A quadcopter's battery, 450 g and pressing with up to 36 N, rides on this plate, which also closes the electronics bay and ties the camera cage to the tail. Measured from the craft's centre with y aft, M3 screws hold it to posts at (±14.5, ±27) and (±11, 81) and to two cage plates at (±14.5, -60.5); these stand 10.9 to 17.2 mm either side of the centre line, and each has a step 2.5 mm high with its shoulder at y -70.6, in which the plate should lie flush. The side panels leave 35.4 mm across the middle and 30.8 mm at the tail, where the tail mount's wall rises behind the plate at y 88, a 20 mm battery strap must pass down beside the plate and under it near y 0, and the yearly need is 2,000.

The cage's step sets the thickness at 2.5 mm, and the plate is routed from phenolic laminate sheet. It runs from y -70.5 to 87.5, and is 35 mm at its widest.

In front only two prongs go forward, one onto each cage plate. Between y -17.5 and 15.5 the edges step in to 14.5 mm from the centre line. That leaves 3.2 mm to each side panel over a length of 33 mm, enough for the strap.

Windows along the middle save mass. The largest leaves two strips of 6.8 mm in the rear span, between posts 54 mm apart. With the whole 36 N at mid-span, the moment is 36 x 54 / 4 = 486 N mm and the stress 486 / (13.6 x 2.5² / 6) = 34 MPa, which the laminate bears. The screw holes are chamfered on top to lead the screws in.

The part in CadQuery (millimetres):

```python
"""Top plate."""

import cadquery as cq

TOP_T = 2.5
M3_CLEAR = 3.2
POST_X, POST_Y = 14.5, 27
TAIL_X, TAIL_Y = 11, 81
CAGE_TOP_Y = -60.5
PLATE_LENGTH = 158
TOP_WIDTH = 35
TOP_FRONT = -70.5
HOLE_CHAMFER = 0.3  # leads the screws into the plates
CAGE_IN = 10.9


def about_y(half):
    return half + [(-p[0], *p[1:]) for p in half[::-1] if p[0]]


def rounded_prism(half):
    """A plate-thick prism, symmetric about Y, through corners (x, y, radius)."""
    body = cq.Workplane("XY").polyline([p[:2] for p in about_y(half)]).close().extrude(TOP_T)
    for x, y, radius in half:
        body = (
            body.edges("|Z")
            .filter(lambda e: abs(abs(e.Center().x) - x) < 1e-3 and abs(e.Center().y - y) < 1e-3)
            .fillet(radius)
        )
    return body


def corners_of(x, y, centre=0):
    return [(-x, centre - y), (x, centre - y), (x, centre + y), (-x, centre + y)]


POST_HOLES = corners_of(POST_X, POST_Y)
TAIL_HOLES = [(-TAIL_X, TAIL_Y), (TAIL_X, TAIL_Y)]
CAGE_TOP_HOLES = [(-POST_X, CAGE_TOP_Y), (POST_X, CAGE_TOP_Y)]

edge, back = TOP_WIDTH / 2, TOP_FRONT + PLATE_LENGTH
half = [(CAGE_IN, -59.5, 2), (CAGE_IN, TOP_FRONT, 1), (edge, TOP_FRONT, 1.5), (edge, -19.5, 1), (14.5, -17.5, 1.5), (14.5, 15.5, 1.5), (edge, 18, 1),
        (edge, 31, 3), (14.6, 36, 3), (14.6, 72, 10), (15.2, 77, 10), (15.2, back, 3), (8, back, 4), (3, back - 5, 5)]

slots = cq.Workplane("XY").pushPoints([(0, -14), (0, 10)]).slot2D(14, 9.4, 90).extrude(TOP_T)
window = rounded_prism([(3, 34, 3), (7.8, 42, 3), (7.8, 55.5, 3), (0, 61.5, 3)])
opening = cq.Workplane("XY").center(0, -38.8).rect(11.4, 5.6).extrude(TOP_T).edges("|Z").fillet(1.2)

plate = (
    rounded_prism(half)
    .cut(slots)
    .cut(window)
    .cut(opening)
    .faces(">Z")
    .workplane(origin=(0, 0, 0))
    .pushPoints([*POST_HOLES, *TAIL_HOLES, *CAGE_TOP_HOLES, (-POST_X, -51.3), (POST_X, -51.3)])
    .cskHole(M3_CLEAR, M3_CLEAR + 2 * HOLE_CHAMFER, 90)
)

result = plate
```
